Upright that carries the wire spool on a welding robot's turntable.

- Datum: waist axis; x rearward, y to the spool side, z from the floor.
- Foot: a steel plate against the post's inner side, y 118, from z 244 to 306; a flat steel sole under it at z 244; a 6.35 mm steel collar round it, from z 306 up, so that the whole section bears. All three are permanent joints.
- Spool hub: backing disc against the outer side, y 148. Two M8 through-screws, at x 190, z 526 and at x 228, z 488. Round each, inside the post, a steel spacer Ø14 × 23.6 mm keeps the walls from being crushed.
- Two more hub screws pass above the post at z 550; their Ø13 heads need a key from the inner side.
- A steel guide arm is joined to the outer side.
- Spool and hub: 16.4 kg, centred at y 223, z 523. An emergency stop of the waist adds 20 m/s², about equally along x and y.
- Workshop dust and spatter; 300 a year.

Inner and outer neighbours fix a depth of 30 mm, and permanent joints to steel plates suggest welding. A standard S235 tube, 90 × 30 × 3 mm, does both jobs.

The stop pushes about 233 N along y, 217 mm above the top edge of the foot's plate, and the spool overhangs the post's middle by 90 mm: 50.5 + 14.5 = 65 N m on the flat side, or 9.7 MPa with the tube's rounded corners. The push along x adds 3.8 MPa. Stress is low; the 90 mm width gives room for the two hub screws, which are 38 mm apart in x.

The tube leans 5° forward toward its top. Both ends are sawn at that angle, parallel to each other, so the lower one sits flat on the sole. It ends at z 538, which leaves 5.5 mm under the heads of the upper hub screws. Two Ø9 holes go through both walls, drilled in a jig.

The model, in CadQuery:

```python
"""Stand post, drawn upright along its own z. The origin is the middle of its top end: x 212, y 133, z 538 from the brief's datum, where the post leans 5° forward."""

from math import atan2, cos, degrees, hypot, radians, sin, tan
import cadquery as cq

CLEAR = {3: 3.4, 4: 4.5, 5: 5.5, 6: 6.6, 8: 9, 10: 11, 12: 13.5, 16: 17.5}


def polar(r, angle, x=0, y=0):
    return x + r * cos(radians(angle)), y + r * sin(radians(angle))


def shifted(spots, at):
    return [(u + at[0], v + at[1]) for u, v in spots]


POST = (90, 30, 3)
POST_TOP = (212, 538)
POST_FOOT = 244
POST_LEAN = 5
POST_LONG = (POST_TOP[1] - POST_FOOT) / cos(radians(POST_LEAN))
SPOOL_AT = (225, 523)
HUB_LONG = [(-35, 3), (3, -35)]
POST_HOLES = [polar(hypot(u, v), degrees(atan2(v, u)) - POST_LEAN)
              for u, v in shifted(HUB_LONG, (SPOOL_AT[0] - POST_TOP[0], SPOOL_AT[1] - POST_TOP[1]))]

wide, deep, wall = POST
rise = wide / 2 * tan(radians(POST_LEAN))

# The side view, with both ends level when the post leans
post = (
    cq.Workplane("XZ")
    .polyline([
        (-wide / 2, rise),
        (-wide / 2, rise - POST_LONG),
        (wide / 2, -rise - POST_LONG),
        (wide / 2, -rise),
    ])
    .close()
    .extrude(deep / 2, both=True)
    .edges("|Z")
    .fillet(2 * wall)
)

bore = (
    cq.Workplane("XY")
    .workplane(offset=-1.5 * POST_LONG)
    .rect(wide - 2 * wall, deep - 2 * wall)
    .extrude(2 * POST_LONG)
    .edges("|Z")
    .fillet(wall)
)

hub_holes = (
    cq.Workplane("XZ")
    .pushPoints(POST_HOLES)
    .circle(CLEAR[8] / 2)
    .extrude(deep, both=True)
)

result = post.cut(bore).cut(hub_holes)
```
